A pool cleaner's rubber-like track can be pushed off sideways when the machine rubs along a wall. This part stands outside the track, takes the rubbing and keeps the track on.

Take x outward from the machine's middle, y from the pulley axis and z from a level 1.5 above the floor, in mm. The track fills x 176 to 208. Its outer face runs round the pulley (y 0, z 114) at radius 20 and the two wheels (y ±57, z 42) at radius 43.5. The wheels themselves have radius 38. In reverse the pulley tips, and the track's outer edge rises there by 4.6.

The only support is the side frame, inside the track loop. Its face is at x 174.5. A boss at y 0, z 62 tapers from 11 mm across to 7.6 at its end, x 206.5, and takes one 3.5 screw with a 6.6 head. Two tabs, 3 high, stand on the face at y ±12.4, each 2 thick and 10.8 tall.

Stay inside x 225. Pool water and sun. 100,000 a year.

With a single screw, something else has to stop the guard from turning. A hollow post, about 32 x 16 mm, reaches through the track loop to the side frame and fits over its two tabs with about 0.25 mm to spare at their flat sides. The post's corner radius is 2.4 mm, which gives the tabs' square corners about 0.2 mm. With 3 mm the hollow's own corners would be rounded by about 0.85 mm, and nothing would be left there. The screw only pulls the guard onto the boss. Its head sits in a well, so it cannot scrape the pool wall.

The shield is a faceted shell with 2.2 mm walls, 152 mm long and 6.5 mm deep, ending at x 216. Its rim stands 1.5 mm outside the track's edge. Two lips reach back over the sloping runs to x 199.5, so they overlap the track by 8.5 mm and stop its edge from climbing out. At their lower ends, at y ±68.4 and z 92, they clear its outer face by about 2.3 mm, and by about 1.4 when the pulley tips. Within its play on the tabs the guard can turn by 1°, which brings a lip 0.6 mm nearer and leaves about 0.8. Lips that ended 4 mm further down their slope would keep only about 0.1 mm.

It is injection moulded in ASA, which bears sun and pool water. The shape is the same front and rear, so one mould serves both sides of the machine.

The part in FreeCAD (millimetres):

```python
"""Track guard."""

import math
import FreeCAD as App
import Part
from FreeCAD import Vector

WALL = 2.4
SCREW_CLEAR = 3.9
FRAME_X, FRAME_OUTER_X = 171.5, 174.5  # the faces of a side frame
GUARD_X, GUARD_DEPTH, GUARD_SCREW_Z, GUARD_SEAT_X = 209.5, 6.5, 62, 206.5
GUARD_RIM = [(0, 52.4), (17, 52.8), (18, 63), (35, 77), (52, 81), (70, 80), (76, 85), (58, 106), (46, 106), (39, 103), (0, 103)]
GUARD_FACE = [(0, 55), (13, 55.5), (14.5, 66), (32.5, 81.5), (52, 85), (66, 84.4), (68.5, 86.5), (55.5, 101.5), (47, 101.5), (40, 99), (0, 99)]
GUARD_FIELD = [(0, 69), (9, 71), (30, 86), (50, 94), (0, 95)]


def slope(degrees):
    return math.tan(math.radians(degrees))


def both_sides(half):
    """A whole outline from the half that lies right of the middle."""
    right = [p for p in half if p[0] > 0]
    first, last = ([p] if p[0] == 0 and p[1] != q[1] else [] for p, q in ((half[0], right[0]), (half[-1], right[-1])))
    return [*first, *right, *last, *[(-p[0], *p[1:]) for p in reversed(right)]]


def oblong(u0, u1, v0, v1, radius=0):
    return [(u0, v0, radius), (u1, v0, radius), (u1, v1, radius), (u0, v1, radius)]


def contour(points, x, inset=0.0):
    """A closed outline across X through corners (y, z) or (y, z, radius), moved inward by inset."""
    spots = [Vector(x, p[0], p[1]) for p in points]
    hand = math.copysign(1, sum(a.cross(b).x for a, b in zip(spots, spots[1:] + spots[:1])))
    corners = []
    for k, here in enumerate(spots):
        come, go = (here - spots[k - 1]).normalize(), (spots[(k + 1) % len(spots)] - here).normalize()
        left = [Vector(0, -way.z, way.y) * hand for way in (come, go)]
        here = here + (left[0] + left[1]) * (inset / (1 + come.dot(go)))
        if len(points[k]) > 2 and points[k][2]:
            radius = max(points[k][2] - inset * math.copysign(1, come.cross(go).x * hand), 0.3)
            half = math.acos(come.dot(go)) / 2
            run = radius * math.tan(half)
            middle = here + (go - come).normalize() * (radius * (1 / math.cos(half) - 1))
            corners.append((here - come * run, middle, here + go * run))
        else:
            corners.append((here,))
    edges = []
    for corner, following in zip(corners, corners[1:] + corners[:1]):
        if len(corner) > 1:
            edges.append(Part.Arc(*corner).toShape())
        edges.append(Part.LineSegment(corner[-1], following[0]).toShape())
    return Part.Wire(edges)


def pad(points, start, end, draft, inset=0.0):
    """An outline extruded along X; with draft it narrows from start to end."""
    last = inset + abs(end - start) * slope(draft)
    return Part.makeLoft([contour(points, start, inset), contour(points, end, last)], True, True)


def peg(d, start, end, at=(0, 0), draft=0.0):
    """A round boss or hole along X, d across at start; with draft it narrows toward end."""
    base, length = Vector(start, at[0], at[1]), end - start
    if not draft:
        return Part.makeCylinder(d / 2, length, base, Vector(1, 0, 0))
    return Part.makeCone(d / 2, d / 2 - length * slope(draft), length, base, Vector(1, 0, 0))


def strip(line, thick):
    """The outline of a wall that follows a line of corners."""
    spots, sides = [Vector(p[0], p[1], 0) for p in line], ([], [])
    for k, here in enumerate(spots):
        come = (here - spots[k - 1] if k else spots[1] - here).normalize()
        go = (spots[k + 1] - here).normalize() if k + 1 < len(spots) else come
        left = Vector(-come.y - go.y, come.x + go.x, 0) * (thick / 2 / (1 + come.dot(go)))
        for side, way in zip(sides, (1, -1)):
            spot = here + left * way
            side.append((spot.x, spot.y))
    return sides[0] + sides[1][::-1]


def guard_body(wall=0.0):
    """A faceted shield: a rim on the track's edge, a chamfer and a face with a sunken field."""
    levels = [(GUARD_RIM, GUARD_X - wall, wall), (GUARD_RIM, GUARD_X + 3 - wall * 0.6, wall + 0.3), (GUARD_FACE, GUARD_X + GUARD_DEPTH - wall, wall * 0.3)]
    shield = Part.makeLoft([contour(both_sides(outline), x, inset) for outline, x, inset in levels], True, True)
    floor = [(y * 0.7, 86 + (z - 86) * 0.62) for y, z in GUARD_FIELD]
    field = [contour(both_sides(outline), GUARD_X + GUARD_DEPTH - wall + rise) for outline, rise in ((GUARD_FIELD, 0.2), (floor, -2.6))]
    return shield.cut(Part.makeLoft(field, True, True))


post = oblong(-15.8, 15.8, GUARD_SCREW_Z - 7.8, GUARD_SCREW_Z + 7.8, 2.4)  # a larger radius leaves the tabs' corners no room in the hollow
part = guard_body().cut(guard_body(2.2))
tube = pad(post, FRAME_OUTER_X, 225, -0.55).cut(pad(post, FRAME_X, 226, 0.55, 2.1))
room = guard_body(1.1).fuse(Part.makeBox(GUARD_X + 1 - 170, 60, 40, Vector(170, -30, 40)))
part = part.fuse(tube.common(room))
for way in (1, -1):
    part = part.fuse(pad(strip([(way * 52, 104.8), (way * 57.4, 104.8), (way * 68.4, 92)], 2.2), GUARD_X + 1, 199.5, 0.6))
part = part.fuse(peg(12.6, GUARD_SEAT_X, GUARD_X + GUARD_DEPTH - 1, (0, GUARD_SCREW_Z), -0.55)).removeSplitter()
part = part.cut(peg(7.8, GUARD_SEAT_X + WALL, 225, (0, GUARD_SCREW_Z), -0.55))
part = part.cut(peg(SCREW_CLEAR, 205, 225, (0, GUARD_SCREW_Z)))

result = part
Part.show(result)
```
